The sweeping roller of a robot vacuum cleaner needs a body 143.3 mm long, which spins at 1,200 rpm and passes on up to 0.18 N m in a jam. It holds four flexible rows, 90° apart, each with a foot 2.14 mm wide that fills the radii from 8.2 to 10.4 mm. Each foot runs in a V: 5.5 mm to one side of its axial plane at mid-length, 5.5 mm to the other at both ends. An end plug enters each end with a spigot 14.1 mm across and 8 mm long, and its rim closes over the outermost 3 mm from a radius of 10.45 mm. Hair and damp dust surround it. Production is 60,000 a year.

A solid bar with four grooves would be nearly 21 mm thick and would sink and warp. I mould an ABS tube of 18 mm outside and 14.2 mm bore instead, and raise a rib 5 mm wide only where a row runs. Each rib holds a channel 2.2 mm wide and 2.2 mm deep, with 1.4 mm of wall on either side, so a row can be bonded in with 0.06 mm of play. The ribs end at a radius of 10.4 mm, just inside the plugs' rims. The thinnest wall, under a channel at the tube's ends, is 1.1 mm.

Two cores form the bore, one from each end, with 0.6° of draft. They stop short of each other and leave a web 1.8 mm thick, which stiffens the middle. The mould parts along the axis: two channels open with its halves, and the two at the sides need V-shaped slides.

The model, in FreeCAD:

```python
"""Roller core. A tube along x, with a web at its middle and four V-shaped channels."""

import math

import FreeCAD as App
import Part
from FreeCAD import Vector

SIDES = (-1, 1)
DEEP = 0.6
CORE_D = 18
CORE_X = (-68.8, 74.5)
VEE = -5.5
CHANNEL = (2.2, 5)
CHANNEL_R = (8.2, 10.4)
CORE_HALF = (CORE_X[1] - CORE_X[0]) / 2
CORE_BORE = CORE_D - 3.8

AXIS = Vector(1, 0, 0)


def rod(r):
    return Part.makeCylinder(r, 2 * CORE_HALF, Vector(-CORE_HALF, 0, 0), AXIS)


def vee(x):
    return VEE * (1 - 2 * abs(x) / CORE_HALF)


def vee_band(width):
    end = CORE_HALF
    points = [Vector(x, 1, vee(x) + s * width / 2) for s, run in ((1, (-end, 0, end)), (-1, (end, 0, -end))) for x in run]
    return Part.Face(Part.makePolygon(points + points[:1]))


def vee_strip(width, r0, r1):
    """A V along the roller's axis, x, between two radii."""
    return vee_band(width).extrude(Vector(0, 19, 0)).common(rod(r1).cut(rod(r0)))


rows = range(0, 360, 90)
rib, channel = vee_strip(CHANNEL[1], CHANNEL_R[0], CHANNEL_R[1]), vee_strip(CHANNEL[0], CHANNEL_R[0], CHANNEL_R[1] + 1)

core = rod(CORE_D / 2)
core = core.multiFuse([rib.rotated(Vector(0, 0, 0), AXIS, a) for a in rows]).removeSplitter()
for a in rows:
    core = core.cut(channel.rotated(Vector(0, 0, 0), AXIS, a))

bore_depth = CORE_HALF - 0.9
bore_end_r = CORE_BORE / 2 - bore_depth * math.tan(math.radians(DEEP))
for way in SIDES:
    core = core.cut(Part.makeCone(CORE_BORE / 2, bore_end_r, bore_depth, Vector(way * CORE_HALF, 0, 0), Vector(-way, 0, 0)))

result = core.removeSplitter()
Part.show(result)
```
